Between an operator and a gripper's turning drive stands this guard, closed in front and at both sides. Positions are from the column's centreline, its front face and the level turning axis. The drive reaches 183 mm to the right, 120 mm to the left and 65 mm forward; a cylinder and a brake enter from above. A lug on the column has its top face 136 mm above the axis, with two M5 threads 25 mm to each side and 18 mm forward. Below, a separate sheet floor with a 20 mm lip along its front is riveted on; its underside is 235.5 mm below the axis. It gets knocked and wiped down in a factory hall, and comes off for service. Twenty a year.

A guard that is knocked and wiped shouldn't depend on paint, so I use 1.5 mm sheet in 304. One laser-cut blank, folded to a U, gives front and sides without a weld.

It is 336 mm wide and set 28 mm to the right, because the cylinder leans out that way. That leaves 11 mm beside the cylinder at its furthest lean, and 18 mm on the left. Set over by only 20 mm, it would have about 3 mm beside the cylinder: one degree of error in the side's bend takes 2 mm of that, and a knock can take the rest, so it might rub. The tab sits 28 mm to the left of the guard's middle, to meet its lug. The floor goes along with the guard, so I ask its designer to move the holes for its own screws and for the rivets of the gear cover that stands on it 8 mm to the left, which centres both pairs 28 mm left of the floor's middle. That cover is only 4 mm clear of the gears, and would foul them if it went along with the guard. The floor with its holes isn't in the model below. The front is 373 mm high and the sides are 110 mm deep.

Cylinder and brake come in from above, so the top stays open except for a tab 80 mm wide, which rests on the lug. It is folded first, before the sides get in the way, with a 2 mm relief slot at each edge. Its holes are 6 mm for M5 screws, to take up the scatter of the bends. Five 4.1 mm holes along the lower edge take the floor's rivets.

The model, in FreeCAD:

```python
"""Guard.

The origin is the middle of the front's outer face; x runs to the left, y up and z back toward the column.
So FRONT points down here, and ABOVE to the back. GUARD_FRONT and GUARD_SCREW_Y count from a plane 185 mm behind
the column's front face.
"""

import FreeCAD as App
import Part
from FreeCAD import Vector

FRONT = Vector(0, -1, 0)
ABOVE = Vector(0, 0, 1)
SIDES = (-1, 1)
SKIN = 1.5
FOOT_L = 226
FOOT_PLATE_T = 8
GUARD_X, GUARD_W, GUARD_FRONT, GUARD_D, GUARD_TOP, GUARD_TAB_W, GUARD_TAB_L = 28, 336, -265, 110, 137.5, 80, 78
GUARD_BOTTOM = -FOOT_L - FOOT_PLATE_T - SKIN
GUARD_H = GUARD_TOP - GUARD_BOTTOM
RIVET_Z = 11
RIVET_STEP = 71
RIVETS = 5
GUARD_SCREW_X = 25
GUARD_SCREW_Y = -203
GUARD_HOLE = 6
RIVET_HOLE = 4.1


def hole(shape, at, along, d, depth):
    return shape.cut(Part.makeCylinder(d / 2, depth, at, along))


def bend(centre, r, start, end):
    """A quarter circle about the centre, from one direction to the other."""
    middle = (start + end).normalize()
    return Part.Arc(centre + start * r, centre + middle * r, centre + end * r).toShape()


def channel_section(width, depth, t):
    """A sheet folded to a U, the inside radius one thickness; the web lies on z = 0."""
    w = width / 2
    left, right, down = Vector(-1, 0, 0), Vector(1, 0, 0), Vector(0, 0, -1)
    c_left, c_right = Vector(-w + 2 * t, 0, 2 * t), Vector(w - 2 * t, 0, 2 * t)
    return Part.Face(Part.Wire([
        bend(c_left, 2 * t, left, down),
        Part.makeLine(Vector(-w + 2 * t, 0, 0), Vector(w - 2 * t, 0, 0)),
        bend(c_right, 2 * t, down, right),
        Part.makeLine(Vector(w, 0, 2 * t), Vector(w, 0, depth)),
        Part.makeLine(Vector(w, 0, depth), Vector(w - t, 0, depth)),
        Part.makeLine(Vector(w - t, 0, depth), Vector(w - t, 0, 2 * t)),
        bend(c_right, t, right, down),
        Part.makeLine(Vector(w - 2 * t, 0, t), Vector(-w + 2 * t, 0, t)),
        bend(c_left, t, down, left),
        Part.makeLine(Vector(-w + t, 0, 2 * t), Vector(-w + t, 0, depth)),
        Part.makeLine(Vector(-w + t, 0, depth), Vector(-w, 0, depth)),
        Part.makeLine(Vector(-w, 0, depth), Vector(-w, 0, 2 * t)),
    ]))


def angle_section(start, end, height, t):
    """A sheet that lies on z = 0 from y = start to y = end, where it is folded up to that height."""
    out, down = Vector(0, 1, 0), Vector(0, 0, -1)
    centre = Vector(0, end - 2 * t, 2 * t)
    return Part.Face(Part.Wire([
        Part.makeLine(Vector(0, start, 0), Vector(0, end - 2 * t, 0)),
        bend(centre, 2 * t, down, out),
        Part.makeLine(Vector(0, end, 2 * t), Vector(0, end, height)),
        Part.makeLine(Vector(0, end, height), Vector(0, end - t, height)),
        Part.makeLine(Vector(0, end - t, height), Vector(0, end - t, 2 * t)),
        bend(centre, t, out, down),
        Part.makeLine(Vector(0, end - 2 * t, t), Vector(0, start, t)),
        Part.makeLine(Vector(0, start, t), Vector(0, start, 0)),
    ]))


RELIEF_W, RELIEF_L = 2, 3 * SKIN  # beside the guard's top tab
GUARD_RIVETS = [(k - (RIVETS - 1) / 2) * RIVET_STEP for k in range(RIVETS)]

top = GUARD_H / 2
guard = channel_section(GUARD_W, GUARD_D, SKIN).translated(Vector(0, -top, 0)).extrude(Vector(0, GUARD_H, 0))
relief_w = GUARD_TAB_W + 2 * RELIEF_W
guard = guard.cut(Part.makeBox(relief_w, RELIEF_L, SKIN, Vector(GUARD_X - relief_w / 2, top - RELIEF_L, 0)))
tab = angle_section(top - 2 * RELIEF_L, top, GUARD_TAB_L, SKIN)
tab = tab.translated(Vector(GUARD_X - GUARD_TAB_W / 2, 0, 0)).extrude(Vector(GUARD_TAB_W, 0, 0))
guard = guard.fuse(tab).removeSplitter()
for side in SIDES:
    guard = hole(guard, Vector(GUARD_X + side * GUARD_SCREW_X, top, GUARD_SCREW_Y - GUARD_FRONT), FRONT, GUARD_HOLE, SKIN)
for x in GUARD_RIVETS:
    guard = hole(guard, Vector(x, RIVET_Z - top, 0), ABOVE, RIVET_HOLE, SKIN)

result = guard
Part.show(result)
```
